- Lower chord of a welded track beam in a 6,000 mm section.
- Datum: middle of the length, on the centre plane of the beam's 10 mm web, which stands on this part.
- End plates 20 mm thick close the section at both ends, inside the 6,000 mm.
- Five M24 levelling studs pass through at 0, ±1,325 and ±2,650 mm along, all 80 mm to the same side of the web.
- Upright ribs stand 105 mm to each side of every stud and reach 120 mm out from the datum plane.
- Under this part, a pad 230 mm long, 110 mm wide and 12 mm thick is welded on all round at every stud, from 10 to 120 mm out from the datum plane. The stud passes through it, with one nut below the pad and one on top of this part.
- The web is 260 mm high. The upper chord is 250 by 25 mm and holds a rail.
- Load: up to 50 kN down between two studs, and 30 kN up at a stud.
- The shop's laser table takes 3 m.
- 240 a year.

Between the end plates there is room for 5,960 mm. That is twice what the laser table takes, so the part is sawn from S355 flat bar in one length and needs no butt weld in the tension side of the beam.

A width of 250 mm matches the upper chord and leaves 5 mm beyond the ribs for their welds. The thickness is 15 mm. With 50 kN midway between studs the bending moment is 50 × 1.325 / 4 = 16.6 kN m, and the finished beam sees only about 14 MPa at this face. The 30 kN at a stud asks for more, since it bends the chord between two ribs: 30 × 0.21 / 4 = 1.58 kN m, with the web's help left out. Chord and pad, welded together, are 27 mm thick there, and a strip as wide as the pad less the hole has 85 × 27² / 6 = 10,300 mm³. That gives about 150 MPa, under half of the steel's 355 MPa. Without the pad it would be over three times as much, so the pad must not be left off. The upper chord is thicker because it has to hold the rail.

Five 25 mm holes, drilled in a jig, pass the M24 studs and leave 32 mm to the edge. Nothing is milled, since nuts on the studs set the height.

The part in build123d (millimetres):

```python
"""Low flange long."""

from build123d import *

CENTRE = [(0, 0)]


def grid(xs, ys):
    return [(x, y) for x in xs for y in ys]


def pair(middle, span):
    return middle - span / 2, middle + span / 2


def row(count, pitch, middle=0):
    return [middle + pitch * (k - (count - 1) / 2) for k in range(count)]


def shifted(points, origins):
    return [(x + u, y + v) for u, v in origins for x, y in points]


def size(span):
    return span[1] - span[0]


CLEAR = {3: 3.4, 4: 4.5, 5: 5.5, 6: 6.6, 8: 9, 10: 11, 12: 13.5, 16: 17.5, 24: 25}
SHORT, LONG = 3000, 6000
STATIONS = {SHORT: row(3, 1150), LONG: row(5, 1325)}
BEAM_Y = 450
FLANGE_W = 250
LOW_T = 15
JOINT_T = 20
FOOT_Y = 530
XY = Plane.XY
CUT = Mode.SUBTRACT


def rod(d, z0, z1, points=CENTRE, plane=XY, mode=Mode.ADD):
    with Locations(*[plane.location * Pos(x, y, (z0 + z1) / 2) for x, y in points]):
        Cylinder(d / 2, abs(z1 - z0), mode=mode)


def bore(d, z0, z1, points=CENTRE, plane=XY):
    rod(d, z0, z1, points, plane, CUT)


def slab(xs, ys, zs, r=0, plane=XY, mode=Mode.ADD, points=CENTRE, taper=0):
    """A block between two values on each axis of the plane, its upright edges rounded by r."""
    with BuildSketch(plane.offset(zs[0])) as outline:
        with Locations(*shifted(points, [(sum(xs) / 2, sum(ys) / 2)])):
            RectangleRounded(size(xs), size(ys), r) if r else Rectangle(size(xs), size(ys))
    extrude(outline.sketch, amount=size(zs), taper=taper, mode=mode)


def prism(corners, zs, r=0, plane=XY, mode=Mode.ADD):
    with BuildSketch(plane.offset(zs[0])) as outline:
        Polygon(*corners, align=None)
        if r:
            fillet(outline.vertices(), r)
    extrude(outline.sketch, amount=size(zs), dir=plane.z_dir, mode=mode)


def plate(outline, t, *holes, r=0):
    """A flat piece on z = 0: a rectangle (xs, ys) or a list of corners, with (diameter, points) holes."""
    with BuildPart() as piece:
        slab(*outline, (0, t), r) if len(outline) == 2 else prism(outline, (0, t), r)
        for d, points in holes:
            bore(d, 0, t, points)
    return piece.part


def bar_span(section):
    return pair(0, section - 2 * JOINT_T)


section = LONG

result = plate((bar_span(section), pair(0, FLANGE_W)), LOW_T, (CLEAR[24], grid(STATIONS[section], [FOOT_Y - BEAM_Y])))
```
